A compass stands on a short mast on a drone's lid, and it must always point the same way relative to the nose. This part joins mast and lid. Positions are from the mast's axis, x to the nose, in mm.

The lid is flat here, 56 wide, with M3 threads at (±9.9, ±9.9) and a peg 2.5 across and 2.5 high at (6, 6). A cable grommet 11.4 across sits at (1, −21) and must stay free. The mast's lower end is a round column 11 across, widening to 13.5 from 5 up. It has an M3 thread in its axis, reached only from below before the mast goes on, and a 1.5 pin at (−2.7, −2.7) that projects 2 below it.

Mast and receiver weigh about 60 g; at 10 g in a hard landing they can tip the joint with 0.5 N m. It lives in rain and snow. One to an aircraft, 20 a year.

Direction matters more than strength here: 0.5 N m is little for four M3 screws 28 mm apart across the corners. The foot is a cross of two bars, 42 × 9 mm, in 3 mm aluminium 6061. A round plate of the same reach would run into the cable grommet.

The mast's own screw comes from below, so its hole is countersunk and the foot still lies flat on the lid. The 1.5 mm pin hole beside it stops the column turning on that single screw.

On the lid, a 3 mm hole over the peg rules out a foot turned by a quarter. The peg is loose on purpose; the four screws in 3.4 mm holes hold the angle, to about 0.2 / 14 rad, or 0.8°. At 3 mm the foot is thicker than the peg is high, so the peg stays below its top face. The outline is laser-cut; the pin's hole is drilled for a true fit.

CAD program (CadQuery, mm):

```python
"""Mast foot."""

import math
import cadquery as cq

ARM_ANGLES = (45, 135, 225, 315)  # the four ends of the cross, anticlockwise from the nose
CLEAR_3 = 3.4
MAST_SCREW_R = 14
MAST_FOOT_T = 3
MAST_FOOT_R = 21
MAST_FOOT_W = 9
MAST_FOOT_SINK = 6.8
MAST_PEG_R = 8.5
MAST_PEG_D = 2.5
MAST_PIN = (1.5, 8)
FOOT_PIN_R = 3.8


def polar(r, angle):
    return (r * math.cos(math.radians(angle)), r * math.sin(math.radians(angle)))


MAST_SCREW_SPOTS = [polar(MAST_SCREW_R, a) for a in ARM_ANGLES]
MAST_PEG_AT, FOOT_PIN_AT = polar(MAST_PEG_R, ARM_ANGLES[0]), polar(FOOT_PIN_R, ARM_ANGLES[2])

cross = cq.Workplane("XY")
for angle in ARM_ANGLES[:2]:
    cross = cross.union(
        cq.Workplane("XY").slot2D(2 * MAST_FOOT_R, MAST_FOOT_W, angle).extrude(MAST_FOOT_T)
    )

# the four inner corners of the cross
inner = cq.selectors.BoxSelector(
    (-MAST_FOOT_W * 0.8, -MAST_FOOT_W * 0.8, -1),
    (MAST_FOOT_W * 0.8, MAST_FOOT_W * 0.8, MAST_FOOT_T + 1),
)

foot = (
    cross.edges("|Z")
    .edges(inner)
    .fillet(4)
    .faces(">Z")
    .workplane(origin=(0, 0, 0))
    .pushPoints(MAST_SCREW_SPOTS)
    .hole(CLEAR_3)
    .faces(">Z")
    .workplane(origin=(0, 0, 0))
    .pushPoints([MAST_PEG_AT])
    .hole(MAST_PEG_D + 0.5)
    .faces(">Z")
    .workplane(origin=(0, 0, 0))
    .pushPoints([FOOT_PIN_AT])
    .hole(MAST_PIN[0])
    .faces("<Z")
    .workplane(origin=(0, 0, 0))
    .cskHole(CLEAR_3, MAST_FOOT_SINK, 90)
)

result = foot
```
